Four of these hold a quadcopter's control board clear of its 2 mm frame plate, so 12,000 are needed a year. Each stands on the plate's top face over a 2.1 mm hole. An M2 screw comes up through the hole and must be clamped there, so that it stands as a fixed stud up to 16 mm above the plate. A soft board mount, 4.2 mm across, rests on the post 5 mm above the plate. A cover is pushed over three of the studs with up to about 35 N each and pulled off again. Live plugs and solder joints come as near as 3 mm to the post's axis, and every gram counts.

The post has to be spacer and nut in one. It is moulded in PA6, which is light and cannot short the contacts beside it, and then tapped M2 right through. The 4.6 mm of full thread, about eleven turns, clamps the screw to the plate and holds it upright when the cover is pushed on or pulled off.

At 4.2 mm across it supports the whole end of the soft mount, leaves 1.1 mm of wall round the thread and stays 0.9 mm clear of the nearest socket. Both mouths are countersunk to 2.4 mm, so the screw starts easily and no raised thread keeps the post off the plate. The outer edges have 0.2 mm chamfers. Both ends are alike, so it cannot be fitted upside down.

CAD program (build123d, mm):

```python
"""Post. Tapped M2 right through: it is the nut that clamps its screw to the plate."""

from build123d import *

M2 = 2
POST_D, POST_H, POST_EDGE = 4.2, 5, 0.2
BOTTOM = (Align.CENTER, Align.CENTER, Align.MIN)
bore = M2

with BuildPart() as post:
    Cylinder(POST_D / 2, POST_H, align=BOTTOM)
    chamfer(post.edges().filter_by(GeomType.CIRCLE), POST_EDGE)
    with Locations((0, 0, POST_H), Rot(180, 0, 0)):
        CounterSinkHole(bore / 2, M2 / 2 + POST_EDGE, counter_sink_angle=90)

result = post.part
```
